The last gear in each foot of a toy robot turns the wheels' axle. Please design it; we use 400,000 a year.

All positions run along the axle from the start of the gear's seat. The seat is steel, 2.8 across, knurled, and 4.05 long; it ends at a collar 4.2 across. At -0.15 a fixed boss 5 across faces the gear and takes its end thrust. The driving pinion lies 10.2 away: 9 teeth, module 0.6, 20 degrees, profile shift 0.45, tip radius 3.5, toothed from 0 to 4.9. A larger gear on the same shaft begins at 4.9 and overlaps this one. The axle must turn 8/3 times slower than the pinion. The housing leaves a radius of 8.2.

Torque on the axle is 19 mN m running and 33 at most, in both directions, at 143 rpm, greased. The gear must never slip on its seat.

8/3 on a 9-tooth pinion asks for 24 teeth. The 10.2 centres are wider than the plain 9.9, so the profile is shifted by 0.1 as well. The tip radius is 7.9, which leaves 0.3 to the housing.

At 33 mN m a tooth carries 33 / 7.2 = 4.6 N. Over a 4.2 face that is light work for acetal, which also runs well in grease against a moulded pinion. Injection moulding gives teeth and hub in one shot.

The hub is 6 across with a 2.77 bore, pressed on until it meets the collar; the knurl bites into it and carries the torque. The bore's lead-in is at the end that goes on first.

The toothed rim stands on a 2 mm web rather than a solid disc, so the section is more even and the teeth stay rounder. Rim and web start 0.2 behind the hub's end, so only the hub runs on the boss. The teeth end at 4.4, and stay 0.5 clear of the next gear.

The model, in build123d:

```python
"""Output gear. A toothed rim on a web. Its hub is pressed against the axle's collar."""

import math
from collections import namedtuple
from itertools import pairwise
from build123d import *

RIB_DRAFT = 0.7  # degrees, on the inside of the rim; the bore is straight
LEAD_IN = 0.3
PRESS = 0.03  # on the diameter; a knurl bites 0.1 deeper
TALL = 36  # well above the gear, for cutters
PRESSURE_ANGLE, BACKLASH = 20, 0.06
Teeth = namedtuple("Teeth", "count module shift root form tip")  # the last three are radii; the root is a full round up to the form circle
WHEEL_TEETH = Teeth(24, 0.6, 0.1, 6.5, 6.85, 7.9)
OUTPUT_FACE, OUTPUT_LENGTH, OUTPUT_HUB_D, OUTPUT_RIM_D, OUTPUT_WEB, OUTPUT_PROUD = 4.2, 4.05, 6, 10.2, 2, 0.2
GEAR_SEAT_D = 2.8
UP = Vector(0, 0, 1)
BASE = (Align.CENTER, Align.CENTER, Align.MIN)


def slope(degrees):
    return math.tan(math.radians(degrees))


def post(at, d, h0, h1, draft=RIB_DRAFT):
    """A round pin, boss or hole, d across at h0; a positive draft widens it toward h1."""
    plane = Plane((*at, h0), z_dir=UP * (h1 - h0))
    return Solid.make_cone(d / 2, d / 2 + abs(h1 - h0) * slope(draft), abs(h1 - h0), plane) if draft else Solid.make_cylinder(d / 2, abs(h1 - h0), plane)


def spun(*steps):
    """A solid of revolution about X from points (x, radius); its seam lies toward -Z."""
    outline = ((steps[0][0], 0), *steps, (steps[-1][0], 0))
    marks = [k for k, p in enumerate(outline) if len(p) == 2]
    points = [Vector(p[0], 0, -p[1]) for p in outline] * 2
    edges = [Edge.make_line(points[a], points[b]) if b == a + 1 else Edge.make_three_point_arc(*points[a:b + 1]) for a, b in pairwise([*marks, len(outline)])]
    return Solid.revolve(Face(Wire(edges)), 360, Axis.X)


def turned(*steps):
    """A solid of revolution about Z from points (z, radius)."""
    return spun(*steps).moved(Rot(0, -90, 0))


def bore(at, d, mouth, floor, draft=0.0):
    """A hole with a lead-in at its mouth; a draft narrows it toward its floor."""
    way, r = math.copysign(1, floor - mouth), d / 2
    steps = (mouth - way * 0.4, r + LEAD_IN + 0.05), (mouth - way * 0.05, r + LEAD_IN + 0.05), (mouth + way * LEAD_IN, r), (floor, r - abs(floor - mouth) * slope(draft))
    return turned(*steps).moved(Pos(*at))


def gear(teeth, phase=0.0):
    """An involute wheel's outline; phase is the first tooth's place, in pitches."""
    pitch_r, angle = teeth.module * teeth.count / 2, math.radians(PRESSURE_ANGLE)
    involute = lambda r: math.tan(a := math.acos(min(pitch_r * math.cos(angle) / r, 1))) - a
    half = lambda r: (teeth.module * (math.pi / 2 + 2 * teeth.shift * math.tan(angle)) - BACKLASH) / (2 * pitch_r) + involute(pitch_r) - involute(r)
    flank = teeth.form, (teeth.form + teeth.tip) / 2, teeth.tip
    spot = lambda k, r, side: Vector(r, 0).rotate(Axis.Z, math.degrees(2 * math.pi * (k + phase) / teeth.count + side * half(r)))
    edges = []
    for k in range(teeth.count):
        edges += [Edge.make_three_point_arc(*(spot(k, r, -1) for r in flank)), Edge.make_line(spot(k, teeth.tip, -1), spot(k, teeth.tip, 1)),
                  Edge.make_three_point_arc(*(spot(k, r, 1) for r in flank[::-1])), Edge.make_three_point_arc(spot(k, teeth.form, 1), spot(k + 0.5, teeth.root, 0), spot(k + 1, teeth.form, -1))]
    return Face(Wire(edges))


with BuildPart() as wheel:
    extrude(gear(WHEEL_TEETH, 0.5).moved(Pos(Z=OUTPUT_PROUD)), OUTPUT_FACE)
    add(post((0, 0), OUTPUT_RIM_D, OUTPUT_PROUD + OUTPUT_WEB, TALL), mode=Mode.SUBTRACT)
    Cylinder(OUTPUT_HUB_D / 2, OUTPUT_LENGTH, align=BASE)
    add(bore((0, 0), GEAR_SEAT_D - PRESS, OUTPUT_LENGTH, 0), mode=Mode.SUBTRACT)

result = wheel.part
```
